On a folding drone rotor, each blade turns on this sleeve, which must carry the blade's whole pull of 2.4 kN. From the hub's lower face, the lower ear fills 0 to 5 mm and the upper ear 21 to 25 mm; both have 8 mm holes. Between them lie the blade's root, 12 mm thick with an 8.15 mm hole, and a 2 mm friction washer on each side. An M5 bolt with a lock nut passes through and sets the friction by drawing the ears together, so it mustn't clamp on the sleeve. The blade folds by hand, outdoors. A year's production takes 2,400.

The pull bends the sleeve between the ears. Spread over the 12 mm root, 2.4 kN gives about 9 N m in the middle. With 7.98 mm outside and a 5.2 mm bore for the bolt, that is some 210 MPa, and the plastic root also rubs on it. So I turn it from 420 stainless bar, then harden and grind it.

Its length is 24.7 mm, 0.3 mm less than the stack of 25 mm. It stands in both ears, with the full 5 mm in the lower one and 3.7 mm in the upper one. The bolt can therefore still press ears, washers and root together, and its torque sets only the friction.

The outer edges have 0.3 mm chamfers, so that the sleeve enters the close holes without scraping them.

The part in build123d (millimetres):

```python
"""Blade sleeve."""

from build123d import *

YOKE_Z = (121, 142)
HUB_PLATE_T = 4
BLADE_SLEEVE_D = 8
BLADE_NIP = 0.3  # each sleeve stands in both ears and takes the pull; it ends so much short, so that the lock nut only sets the friction
UP = (Align.CENTER, Align.CENTER, Align.MIN)


def tube(diameter, bore, length):
    with BuildPart() as part:
        Cylinder(diameter / 2, length, align=UP)
        Cylinder(bore / 2, length, align=UP, mode=Mode.SUBTRACT)
    return part.part


with BuildPart() as sleeve:
    add(tube(BLADE_SLEEVE_D - 0.02, 5.2, YOKE_Z[1] + HUB_PLATE_T - YOKE_Z[0] - BLADE_NIP))
    chamfer(sleeve.edges().filter_by(GeomType.CIRCLE).group_by(SortBy.RADIUS)[-1], 0.3)

result = sleeve.part
```
